Two of these terminals go into each starter solenoid, so 200,000 are needed a year. Each passes 200 A from a cable eye to a copper disc, 26 mm across, that lands on its inner end; the disc's centre is 14.5 mm from the terminal's axis. Measured from that contact face, the plastic cover's outer seat is at 12.5 mm. On it are stacked 1.6 mm of tabs, a 1.6 mm washer, a 5 mm M8 nut, two 2 mm cable eyes, another such washer and another nut. Where the shank enters the cover, a rubber ring of 8 mm bore and 1.5 mm cord seals it, in a recess 2 mm deep whose mouth is 11.1 mm wide. The inner nut is tightened to 4 N m and the outer to 5 N m, and neither may turn the terminal. A spring's pocket, 12.2 mm wide, lies round the disc's axis, and the cover needs 1.5 mm of wall beside it.

Copper carries the current and makes the contact in one piece, headed from wire with a rolled M8 thread.

The head is 12.5 mm square, so a matching pocket stops it turning. It reaches far enough over the disc for about 52 mm2 of overlap. Outside the seal's mouth it keeps 58 mm2 of seat; 4 N m clamps with about 2,500 N, or 43 MPa on the plastic. A 14 mm head would seat better but leave only 14.5 - 6.1 - 7 = 1.4 mm of wall to the spring's pocket. The head is 3.5 mm thick with 1.5 mm corners.

Behind it 4 mm of shank stay plain, because a thread under the rubber ring would leak. The thread starts 7.5 mm from the contact face, well below the cover's outer seat.

The stack adds up to 12.5 + 18.8 = 31.3 mm. I make the stud 33 mm long, so the last nut is full, and chamfer the tip by 0.6 mm to start it.

The model, in CadQuery:

```python
"""Stud."""

import cadquery as cq

CONTACT_GAP = 2.5
DISC_AT = 66.5
DISC_T = 2.5
CONTACT_AT = DISC_AT + DISC_T + CONTACT_GAP
CAP_AT = 62
PLINTH_H = 22
SEAT_AT = CAP_AT + PLINTH_H
STUD_D = 8
STUD_OUT = 20.5
HEAD_W = 12.5
HEAD_T = 3.5
HEAD_R = 1.5
STUD_L = SEAT_AT + STUD_OUT - CONTACT_AT

result = (
    cq.Workplane("XY")
    .rect(HEAD_W, HEAD_W)
    .extrude(HEAD_T)
    .edges("|Z")
    .fillet(HEAD_R)
    .faces(">Z")
    .workplane()
    .circle(STUD_D / 2)
    .extrude(STUD_L - HEAD_T)
    .faces(">Z")
    .edges()
    .chamfer(0.6)
)
```
